Inside a pallet cart, two capacitor modules stand side by side with their terminals bare. The four terminal posts are always live, at up to 54 V, and no fuse protects them yet. We want a cover that keeps dropped tools and hands off them from above, while a fitter can still see the cable joints.

Heights are from the modules' top. The posts are 16 mm across and 18 mm tall, at the corners of a 78 × 70 mm rectangle. Cables leave from their sides. Four plastic spacers with M4 threads, 20 mm tall, stand at the corners of a 138 × 90 mm rectangle about the same centre. A moving deck comes down to 53 mm. Make 200 a year.

The cover has to insulate and be seen through, so it is clear polycarbonate, which also doesn't shatter under a dropped spanner. A flat sheet, 2 mm thick, is cut to shape; 200 a year don't justify a formed box.

It measures 162 × 114 mm, 12 mm beyond the spacers' centres, with corners of 6 mm radius. It overlaps the posts by 34 mm one way and 14 mm the other.

On the spacers its underside clears the posts by 2 mm. Its top is at 22 mm, far below the deck. The sides stay open, which lets the cables out.

Four holes of 4.5 mm take M4 screws into the spacers. These are plastic, so no metal leads from the screws to the modules.

The part in CadQuery (millimetres):

```python
"""Post guard. Covers the bank's four posts, which lie ahead of its fuse.

Its underside lies on z = 0, which is 20 above the modules' top. x and y count from the middle of the cart, so its centre is at (10, -144).
"""

import cadquery as cq

CLEAR = {3: 3.4, 4: 4.5, 5: 5.5, 6: 6.6, 8: 9, 10: 11, 12: 13.5}  # clearance holes, ISO 273
CAPACITOR_INSERT = (70, 45)
POST_GUARD_T = 2
POST_GUARD_RIM = 12
CAPACITORS_AT = [(-129, -144, 0), (149, -144, 180)]
ENDS = (-1, 1)  # near, far


def on_floor(spot, points):
    """Where points of a unit lie in the cart."""
    unit = cq.Location(cq.Vector(*spot[:2]), cq.Vector(0, 0, 1), spot[2])
    return [(unit * cq.Location(cq.Vector(*p))).toTuple()[0][:2] for p in points]


POST_GUARD_HOLES = [p for spot in CAPACITORS_AT for p in on_floor(spot, [(CAPACITOR_INSERT[0], e * CAPACITOR_INSERT[1]) for e in ENDS])]

xs, ys = zip(*POST_GUARD_HOLES)
holes = cq.Workplane("XY").pushPoints(POST_GUARD_HOLES).circle(CLEAR[4] / 2).extrude(POST_GUARD_T)
guard = (
    cq.Workplane("XY")
    .center(sum(xs) / 4, sum(ys) / 4)
    .rect(max(xs) - min(xs) + 2 * POST_GUARD_RIM, max(ys) - min(ys) + 2 * POST_GUARD_RIM)
    .extrude(POST_GUARD_T)
    .edges("|Z")
    .fillet(6)
    .cut(holes)
)

result = guard
```
